Design the push-on cover that keeps dust and splashes out of a sterile, single-use laboratory cuvette. It closes a polycarbonate neck 12 mm square outside, whose rim narrows by 0.2 mm a side over its top 0.5 mm and whose body widens to 12.5 mm from 6.2 mm below the rim. Users pull it off with 1 to 6 N between finger and thumb, put it back, and may push the whole cuvette into its holder through it with 10 N; it may be up to 17 mm wide and rise 15 mm above the rim, works from 0 to 40 °C, is gamma sterilised, and is needed 500,000 times a year.

A pull of 1 to 6 N on a stiff neck calls for a soft cover, so I injection mould it in low-density polyethylene. The skirt is 15 mm square with walls of 1.1 mm, and reaches 4.3 mm down the neck, well short of where the body widens.

Eight ribs inside guide it with 0.1 mm of play a side. Each carries a rounded bead that interferes with the neck by 0.14 mm or slightly less, set 1.6 mm above the skirt's edge, where the wall can bend. I estimate 3 N to slide it and 4 N to start it, which needs a test. The beads stand 0.24 mm off the ribs, little enough to strip off the core, so the tool needs no slides.

A 0.5 mm lead-in finds the rim, and the 1.2 mm roof stops on it and takes the 10 N push. The arched tab, 12.6 mm wide and 8.2 mm high, has edges rounded by 0.8 mm for the fingers.

The model, in build123d:

```python
"""Lid, upright, centred on the z axis. z = 0 is the skirt's lower edge; the cuvette's rim meets the roof at z = 4.3."""

from math import radians, tan
from build123d import *

WIDTH = 12  # the cuvette's neck, outside
DRAFT = 0.5  # degrees, on the finger tab
LEAD = 0.5  # lead-in of the skirt
LID_W = 15
LID_H = 5.5
LID_R = 0.5
LID_EDGE_R = 0.4
LID_DRAFT = 1  # degrees
ROOF_T = 1.2
SKIRT_PLAY = 0.3  # a side, at the roof
RIB_PLAY = 0.1  # a side
RIB_R = 0.8
RIB_PITCH = 3
BEAD_GRIP = 0.14  # interference a side, 0.01 less on the two sides of the neck that slope back by 0.5 degrees from their middle; the bead strips off the mould's core
BEAD_Z = 1.6  # above the skirt's edge, where the wall springs
TAB_W = 12.6
TAB_T = 2.4
TAB_H = 8.2
TAB_SHOULDER = 5.7
TAB_R = 0.8
TAB_ROOT_R = 0.3
SLOPE = tan(radians(DRAFT))
LID_DEPTH = LID_H - ROOF_T


def lid_pocket():
    """The inside of the skirt: a lead-in, and two pointed guide ribs on each wall, each with a rounded bead that rubs on the body."""
    across = WIDTH + 2 * SKIRT_PLAY
    flare = LID_DEPTH * tan(radians(LID_DRAFT)) + LEAD
    bead_foot, bead_top = (RIB_R, RIB_R), (RIB_R, 2 * BEAD_Z - RIB_R)
    with BuildPart() as rib:
        with BuildSketch(Plane.XZ):
            with BuildLine():
                Polyline(bead_top, (RIB_R, LID_DEPTH), (0, LID_DEPTH), (0, 0), bead_foot)
                ThreePointArc(bead_foot, (RIB_R + RIB_PLAY + BEAD_GRIP, BEAD_Z), bead_top)
            make_face()
        revolve(axis=Axis.Z)
    with BuildPart() as pocket:
        with BuildSketch(Plane.XY.offset(LID_DEPTH)):
            RectangleRounded(across, across, LID_R)
        extrude(amount=-LID_DEPTH, taper=-LID_DRAFT)
        fillet(pocket.edges().group_by(Axis.Z)[-1], SKIRT_PLAY)
        with BuildSketch():
            RectangleRounded(across + 2 * flare, across + 2 * flare, LID_R + flare)
        extrude(amount=1.5 * LEAD, taper=45)
        with PolarLocations(WIDTH / 2 + RIB_PLAY + RIB_R, 4):
            with GridLocations(0, RIB_PITCH, 1, 2):
                add(rib.part, mode=Mode.SUBTRACT)
    return pocket.part


def lid_tab():
    """The arched finger tab, standing on z = 0."""
    shoulder = TAB_W / 2 - TAB_SHOULDER * SLOPE
    with BuildPart() as tab:
        with BuildSketch(Plane.XZ):
            with BuildLine():
                Polyline((-shoulder, TAB_SHOULDER), (-TAB_W / 2, 0), (TAB_W / 2, 0), (shoulder, TAB_SHOULDER))
                ThreePointArc((shoulder, TAB_SHOULDER), (0, TAB_H), (-shoulder, TAB_SHOULDER))
            make_face()
        extrude(amount=TAB_T / 2, both=True)
        draft(tab.faces().filter_by(Axis.Y), Plane.XY, DRAFT)
        flanks = tab.faces().sort_by(SortBy.AREA)[-2:]
        fillet([e for e in flanks.edges() if e.center().Z > TAB_R], TAB_R)
    return tab.part


pocket, tab = lid_pocket(), lid_tab()
with BuildPart() as lid:
    with BuildSketch():
        RectangleRounded(LID_W, LID_W, LID_R)
    extrude(amount=LID_H, taper=LID_DRAFT)
    fillet(lid.edges().group_by(Axis.Z)[-1], LID_EDGE_R)
    add(pocket, mode=Mode.SUBTRACT)
    with Locations((0, 0, LID_H)):
        add(tab)
    roof = lid.faces().filter_by(Axis.Z).sort_by(Axis.Z)[-1]
    fillet(roof.inner_wires()[0].edges(), TAB_ROOT_R)

result = lid.part
```
